The front feet of a large display insect are soft covers over a steel rod. Each cover is made in two halves, and this is one of them.

Measured from the ankle's centre, along the rod:
- The rod is 22 mm thick and ends about 373 mm out.
- The ankle is a foam ball of 34 mm radius, which the foot must fit closely.
- The leg's steel stub, 35 mm thick, runs down through the ankle's centre and out below the ball, in the plane where the halves meet. Under the foot it stands at 80° to the rod on the left foot and at 59° on the right. The foot must clear it.
- The halves meet in the upright plane through the rod, and are glued to it and to each other.
- The foot should look jointed and end in a claw that points down, 400 to 500 mm out. The claw's tip must bend aside when touched.
- Visitors may step on it. The rod bears the load.
- Two feet per figure use this half, so 40 are needed a year.

Both front feet share one shape, so a single mould makes all 40 halves. That pays for casting the foam with its skin on, and the flat seam lets the half lift straight out.

Three swellings give the jointed look. They shrink from 59 to 55 mm across toward the claw. Over the first one there are 18 mm of foam outside the rod, and about 9 mm at the narrow end by the ankle.

The rod's bed is a half round of 11.1 mm radius, which leaves 0.1 mm for glue. It runs to 379 mm, so the rod never bottoms. From there to the tip at 450 mm the claw is foam only. It thins and curves down, and gives way to a hand.

The ankle end is hollowed to 34.1 mm, to sit on the ball. With that alone, the right foot's lower rim would run 5 mm into the leg's stub. So the rim of both halves has a hollow of 19 mm radius about the stub's axis, at 59° to the rod, which leaves 1.5 mm of room. At its edge 3 mm of foam remain under the rod's bed. The left foot shares the hollow, but there it opens a gap of up to 6 mm between the ball and the lower rim, which a glued-in strip of foam must fill.

CAD program (FreeCAD, mm):

```python
"""Long foot skin A. The origin is the ankle's centre, with X out along the rod and Y up."""

import math
import FreeCAD as App
import Part
from FreeCAD import Vector

SEAT = 0.1  # glue line between foam and steel
ANKLE_BALL = 34
LENGTH, CLAW = 450, 95
TOE = 22
STUB_ROOM, STUB_ANGLE = 19, 59  # the hollow round the leg's stub: its radius, and the right front stub's angle to the rod

ORIGIN = Vector(0, 0, 0)


def smooth(rows, count):
    """Rows at even steps, on curves that pass through the given ones and never overshoot them."""
    steps = [math.hypot(b[0] - a[0], max(abs(v - u) for u, v in zip(a[1:], b[1:]))) for a, b in zip(rows, rows[1:])]
    rates = [[(v - u) / h for u, v in zip(a, b)] for a, b, h in zip(rows, rows[1:], steps)]
    slopes = [rates[0], *([2 * p * q / (p + q) if p * q > 0 else 0 for p, q in zip(a, b)] for a, b in zip(rates, rates[1:])), rates[-1]]
    out = []
    for i in range(count):
        s, k = i * sum(steps) / (count - 1), 0
        while k < len(steps) - 1 and s > steps[k]:
            s, k = s - steps[k], k + 1
        t, h = s / steps[k], steps[k]
        out.append([(1 + 2 * t) * (1 - t) ** 2 * a + t * (1 - t) ** 2 * h * p + t * t * (3 - 2 * t) * b + t * t * (t - 1) * h * q
                    for a, b, p, q in zip(rows[k], rows[k + 1], slopes[k], slopes[k + 1])])
    return out


def section(x, half, high, y):
    """The outline across X at x."""
    points = []
    for k in range(16):
        across, up = math.sin(k * math.pi / 8), -math.cos(k * math.pi / 8)
        points.append(Vector(x, y + half * across, high * up))
    curve = Part.BSplineCurve()
    curve.interpolate(Points=points, PeriodicFlag=True, Parameters=[float(k) for k in range(17)])
    return Part.Wire([curve.toShape()])


def blade(rows, count):
    """A smooth body of oval section, through rows of x, one edge, the other edge and half the thickness."""
    return Part.makeLoft([section(x, (y1 - y0) / 2, half, (y0 + y1) / 2) for x, y0, y1, half in smooth(rows, count)], True)


def spindle(*runs):
    """A body of revolution about X; each run of (x, radius) points is one smooth curve, and runs meet in a crease."""
    # drawn below the axis, which keeps the seam out of the upper half
    runs = [[Vector(x, 0, -radius) for x, radius in run] for run in runs]
    edges = []
    for run in runs:
        curve = Part.BSplineCurve()
        curve.interpolate(run)
        edges.append(curve.toShape())
    first, last = runs[0][0], runs[-1][-1]
    edges += Part.makePolygon([last, Vector(last.x, 0, 0), Vector(first.x, 0, 0), first]).Edges
    return Part.Face(Part.Wire(edges)).revolve(ORIGIN, Vector(1, 0, 0), 360)


def bar(length, radius):
    """A cylinder from the origin out along X."""
    return Part.makeCylinder(radius, length).rotated(ORIGIN, Vector(0, 1, 0), 90)


FAR = 2000

# The whole foot
claw = LENGTH - CLAW
step = (claw - 20) / 3
foot = spindle(*[[(20 + k * step, 22 - k), (20 + (k + 0.45) * step, 25 - k), (20 + (k + 0.8) * step, 29 - k), (20 + (k + 1) * step, 21 - k)] for k in range(3)])
foot = foot.fuse(blade([(claw - 15, -15, 15, 15), (claw + 25, -19, 20, 19), (claw + 60, -22, 9, 14), (claw + 85, -32, -13, 8), (LENGTH, -38, -30, 4)], 10))
ball = Part.makeSphere(ANKLE_BALL + SEAT).rotated(ORIGIN, Vector(0, 0, 1), 180)  # seam away from the foot
foot = foot.cut(ball)

# All that lies on one side of the XY plane
half = foot.common(Part.makeBox(2 * FAR, 2 * FAR, FAR, Vector(-FAR, -FAR, 0)))

# Rooms for the rod and the stub
bed = bar(claw + 24, TOE / 2 + SEAT)
stub = bar(2 * ANKLE_BALL, STUB_ROOM).rotated(ORIGIN, Vector(0, 0, 1), -STUB_ANGLE)  # the long foot's lower rim clears it

result = half.cut(bed).cut(stub)
Part.show(result)
```
